- Short wall of a wooden tool case's base, 230 mm long overall, needed at both ends of each case: 6,000 a year.
- Origin at the middle of the bottom edge, on the outer face; x along the wall, z up. The lid closes on it at z 65.
- Front and back walls, 10 thick, meet it at its ends. Each has seven fingers about 5 high, 10 apart, the lowest starting at z 0.
- Floor panel 6 thick, underside at z 6, reaching to 5.5 from the outer face of each wall, its corners cut off at 45° by 9 × 9.
- Inside, a lid-stay bracket with a 1.5 mm plate is held by two 2.5 × 8 wood screws at x ±13, z 45. The stay pulls with up to 165 N when the open lid is pushed.
- When the case is carried, the wall passes load from back to front. The jerk on the handle is 300 N for the whole case.
- The air goes from dry to damp over the year. Nothing should show outside.

Because the bracket's screws lie evenly about the middle, one board serves both ends of the case, and 6,000 a year are routed to a single program.

It is 10 mm oak with the grain along its length, so the carrying load runs with the grain. Seven gaps of 5.1 mm at each end leave six fingers. Together with the neighbour's they give twelve glue faces of about 100 mm² at a corner. Half of 300 N on 1,200 mm² is 0.13 MPa.

The pilot holes are 1.8 mm wide and 7 mm deep from the inside. The screws enter 6.5 mm, and 3 mm of wood remains, so nothing breaks out.

The floor groove is 6.2 mm high and 5 mm deep. Its round ends stop 6.9 mm from the board's ends, so no plugs are needed.

CAD program (CadQuery, mm):

```python
"""Base end."""

import cadquery as cq

depth = 230
base_h = 65
wall, finger, glue_line = 10, 5, 0.1
corner_r = 4
rim_break = 0.5
fit = 0.2  # play of the floor panel in its groove
panel_t = 6
groove_z = 6
groove_depth = 5
pilot_d = 1.8
pilot_depth = 7
stay_guide = (0, base_h - 8)
bracket_pitch = 26
bracket_reach = 12
guide_holes = [(k * bracket_pitch / 2, stay_guide[1] - bracket_reach) for k in (-1, 1)]
inside = cq.Workplane("XZ", origin=(0, wall, 0))

# Middles of the gaps between the wall's fingers
gap_heights = [(row + 0.5) * finger for row in range(0, base_h // finger, 2)]

# A wall along x with its outer face on y = 0 and fingers at both ends
board = (
    cq.Workplane("XY")
    .box(depth, wall, base_h, centered=(True, False, False))
    .edges("|Z and <Y")
    .fillet(corner_r)
    .copyWorkplane(inside)
    .pushPoints([(s * depth / 2, z) for s in (-1, 1) for z in gap_heights])
    .rect(2 * wall, finger + glue_line)
    .cutBlind(wall)
    .faces(">Z")
    .edges("<Y")
    .chamfer(rim_break)
)

# Groove for the panel
board = (
    board.copyWorkplane(inside)
    .pushPoints([(0, groove_z + (panel_t + fit) / 2)])
    .slot2D(depth - 2 * wall + panel_t + fit, panel_t + fit)
    .cutBlind(groove_depth)
)

# Pilot holes for the stay guide
result = (
    board.copyWorkplane(inside)
    .pushPoints(guide_holes)
    .circle(pilot_d / 2)
    .cutBlind(pilot_depth)
)
```
